This panel closes the bottom of a small hand-crank music box, carries its movement and sounds with it; 200,000 are needed a year, for dry rooms. Measured from its centre, the four walls have inner faces at x ±28.5 and y ±22 mm and are 3.5 mm thick, with notches 3.5 mm high along their bottom edges: four in each long wall, 9 mm wide at 13.2 mm pitch, and four in each side wall, 4 mm wide at 11.1 mm pitch, all centred. The movement stands on top and is held from below by M2 × 8 screws with 90 degree heads, 3.8 mm across, at (−18, −16), (−18, 14.5) and (23, −2); a push on the handle can pull one of them with about 20 N, and no head may scratch the table.

The floor has to lock four walls together, hold three screws and sound with the movement. I cut it from 3.5 mm plywood by laser, so it fills the notches and its underside is flush with the walls. The body is 57 × 44 mm, and four tabs on each edge reach out to 64 × 51 mm, flush with the outside of the case. The tabs are 8.8 and 3.8 mm wide, which leaves 0.1 mm on each side for glue.

The screw holes are 2.4 mm, clear of the M2 thread. Their countersinks are drilled in a jig after the laser, because the laser only cuts straight through. At 4.2 mm across they let the 3.8 mm heads sink 0.2 mm below the surface. The countersink is 0.9 mm deep, so 2.6 mm of sheet stays above it. A 20 N pull then presses about 3 MPa on the wood under the head.

The part in OpenSCAD (millimetres):

```openscad
// Floor.

$fn = 96;

LENGTH = 64;
DEPTH = 51;
PLY = 3.5;
TABS = 4;
GLUE_GAP = 0.1;
LONG_TAB = 9;
LONG_TAB_PITCH = 13.2;
SIDE_TAB = 4;
SIDE_TAB_PITCH = 11.1;
MOUNTS = [[-18, -16], [-18, 14.5], [23, -2]];
FLOOR_HOLE = 2.4;
SINK_D = 4.2;

eps = 0.01;

module outline() {
    square([LENGTH - 2 * PLY, DEPTH - 2 * PLY], center = true);

    for (i = [0 : TABS - 1]) {
        translate([(i - (TABS - 1) / 2) * LONG_TAB_PITCH, 0])
            square([LONG_TAB - 2 * GLUE_GAP, DEPTH], center = true);
        translate([0, (i - (TABS - 1) / 2) * SIDE_TAB_PITCH])
            square([LENGTH, SIDE_TAB - 2 * GLUE_GAP], center = true);
    }
}

// Screw hole with a 90 degree countersink in the underside
module mount_hole() {
    translate([0, 0, -eps]) {
        cylinder(h = PLY + 2 * eps, d = FLOOR_HOLE);
        cylinder(h = SINK_D / 2 + eps, r1 = SINK_D / 2 + eps, r2 = 0);
    }
}

module floor_panel() {
    difference() {
        linear_extrude(height = PLY) outline();
        for (p = MOUNTS) translate(p) mount_hole();
    }
}

floor_panel();
```
